A plug-in optical module is released and pulled out by a swinging handle. This part is its frame; a soft grip, 8 mm long, will join it in the middle.

Datum: the axle's centre, in a 1.0 mm wide groove across the 13.7 mm wide nose.
- Side walls of the nose stand at ±6.0 mm, and from 0.9 mm above the axle downward at ±5.3 mm, which leaves room for bends; the handle may be 14.0 mm wide at most.
- Closed, the handle lies over the nose's top face, 8.9 mm above the axle, and stays within 10.8 mm.
- On the other side of the axle a slider waits, its face 0.27 mm forward of the axle. Opening the handle by 95 degrees must push it 2.05 mm rearward against 12 N, through a window 4.1 mm wide.
- Finger force under 10 N.
- Open, it takes a 12.5 N pull at the grip.
- 0 to 70 °C, indoors. 200,000 a year.

Between wall and limit there is 1.0 mm a side. A 0.8 mm wire leg fits with 0.15 mm to the wall and makes the handle 13.9 mm wide. One piece of 301 stainless spring wire, formed on a CNC bender, gives axle, legs and crank together.

The crank is 1.5 mm long and leans 28 degrees forward when closed. Over 95 degrees it moves 1.5 x (sin 28° + sin 67°) = 2.08 mm, enough for the slider's 2.05 mm. The grip is 10 mm from the axle, so 12 N at the crank needs 12 x 1.5 / 10 = 1.8 N at the finger.

The legs kink 30 degrees rearward, which lays the top bar over the nose. Both wire ends reach nearly to the middle of that bar and are hooked, so the grip can't slip off. If each half of the pull entered at its hook, 6.25 N x 5.2 mm would bend the bar to about 650 MPa, which spring wire bears.

CAD program (OpenSCAD, mm):

```openscad
// Bail, closed, about the axle's centre. Drawn upside down: the nose's top face lies toward -Z; +Y points forward.

$fn = 96;

WIRE = 0.8;
BEND_R = 0.9;
LEG_X = 6.55;
LEG_L = 6.5;
ARM_L = 3.8;
KINK = 30;
CRANK = 1.5;
CRANK_LEAN = 28;
CRANK_FLANK = 60;
WIRE_GAP = 0.8;  // the wire's ends are hooked into the grip
HOOK_L = 1.2;
HOOK = 40;
BAR_Y = -ARM_L * sin(KINK);
BAR_Z = -LEG_L - ARM_L * cos(KINK);

// Corners of the wire from the middle of the grip round to it again, about the axle.
function bail_corners() =
    let (
        apex = CRANK + BEND_R * (1 / cos(CRANK_FLANK) - 1),
        half = [
            [WIRE_GAP / 2, BAR_Y - HOOK_L * sin(HOOK), BAR_Z],
            [WIRE_GAP / 2 + HOOK_L * cos(HOOK), BAR_Y, BAR_Z],
            [LEG_X, BAR_Y, BAR_Z],
            [LEG_X, 0, -LEG_L],
            [LEG_X, 0, 0],
            [apex / tan(CRANK_FLANK), 0, 0]
        ]
    )
    concat(
        half,
        [[0, apex * sin(CRANK_LEAN), apex * cos(CRANK_LEAN)]],
        [for (i = [len(half) - 1 : -1 : 0]) [-half[i][0], half[i][1], half[i][2]]]
    );

function unit(v) = v / norm(v);

// Vector v turned about a unit axis by angle a.
function turn(v, axis, a) =
    v * cos(a) + cross(axis, v) * sin(a) + axis * (axis * v) * (1 - cos(a));

// Section of the wire at p, square to the direction t; u points to its first vertex.
function ring(p, t, u) =
    [for (i = [0 : $fn - 1])
        let (a = 360 * i / $fn)
        p + WIRE / 2 * (u * cos(a) + cross(t, u) * sin(a))];

// Sections round each bend from corner i on, then the one at the wire's end.
function bends(path, u, i = 1) =
    let (t = unit(path[i] - path[i - 1]))
    i == len(path) - 1 ? [ring(path[i], t, u)] :
    let (
        next = unit(path[i + 1] - path[i]),
        axis = unit(cross(t, next)),
        angle = acos(t * next),
        start = path[i] - t * BEND_R * tan(angle / 2),
        centre = start + BEND_R * cross(axis, t),
        steps = ceil($fn * angle / 360)
    )
    concat(
        [for (s = [0 : steps])
            let (a = angle * s / steps)
            ring(centre + turn(start - centre, axis, a), turn(t, axis, a), turn(u, axis, a))],
        bends(path, turn(u, axis, angle), i + 1)
    );

module bail() {
    path = bail_corners();
    u = [0, 0, 1];  // square to the hook, which lies flat
    rings = concat([ring(path[0], unit(path[1] - path[0]), u)], bends(path, u));
    last = len(rings) - 1;

    polyhedron(
        points = [for (r = rings) each r],
        faces = concat(
            [[for (j = [0 : $fn - 1]) j]],
            [for (i = [0 : last - 1], j = [0 : $fn - 1])
                let (k = (j + 1) % $fn)
                [i * $fn + j, (i + 1) * $fn + j, (i + 1) * $fn + k, i * $fn + k]],
            [[for (j = [$fn - 1 : -1 : 0]) last * $fn + j]]
        ),
        convexity = 6
    );
}

bail();
```
